- 1,000 a year, for the rear of a field robot: a cross beam that carries two casters and rocks about a central fore-and-aft pin, so that all wheels stay on uneven ground.
- Datum: the pin's axis, at the beam's middle.
- Pin bush: 22 mm outside, along y. The bracket's cheeks that hold the pin are 63 mm apart.
- Caster swivels: upright cylindrical housings of 45 mm at x -240 and +240. Each has a shoulder that bears from below at z -20, and a retaining ring just above z +20.
- Load: up to 620 N upward at each swivel in a bump, with drag that tries to tilt the housings.
- Rock: 8° each way.
- Room: 570 mm along x. Wet grass and hose water.

A tube does this better than a plate, because a swivel housing that passes through two walls is held upright at two levels. I saw it from 60 x 40 x 3 mm box section in 6061-T6. The 40 mm height fits between shoulder and ring, and the 60 mm width leaves 1.5 mm to each cheek.

Bending is mild: 620 N at 240 mm is 149 N m, and the section, about 6,700 mm³ where the pivot bore crosses it, sees 22 MPa. The 22 mm pivot bore goes through the side walls at mid-height, where bending stress is least.

The two 45 mm bores are milled through top and bottom in one go, so each pair is in line. At 536 mm length, 5.5 mm of wall remains between bore and end. The pivot is reamed for its bush, the ends' edges are broken, and the beam is anodised with its bores masked.

The part in build123d (millimetres):

```python
"""Caster beam."""

from build123d import *

TRACK = 480
BEAM_L = 536
BEAM_W = 60
BEAM_H = 40
BEAM_T = 3
BEAM_R = 4
SWIVEL_BORE = 45
BUSH_BORE = 22

with BuildPart() as beam:
    with BuildSketch(Plane.YZ):
        RectangleRounded(BEAM_W, BEAM_H, BEAM_R)
        RectangleRounded(BEAM_W - 2 * BEAM_T, BEAM_H - 2 * BEAM_T, BEAM_R - BEAM_T, mode=Mode.SUBTRACT)
    extrude(amount=BEAM_L / 2, both=True)
    with GridLocations(TRACK, 0, 2, 1):
        Hole(SWIVEL_BORE / 2)
    with Locations(Plane.XZ):
        Hole(BUSH_BORE / 2)

result = beam.part
```
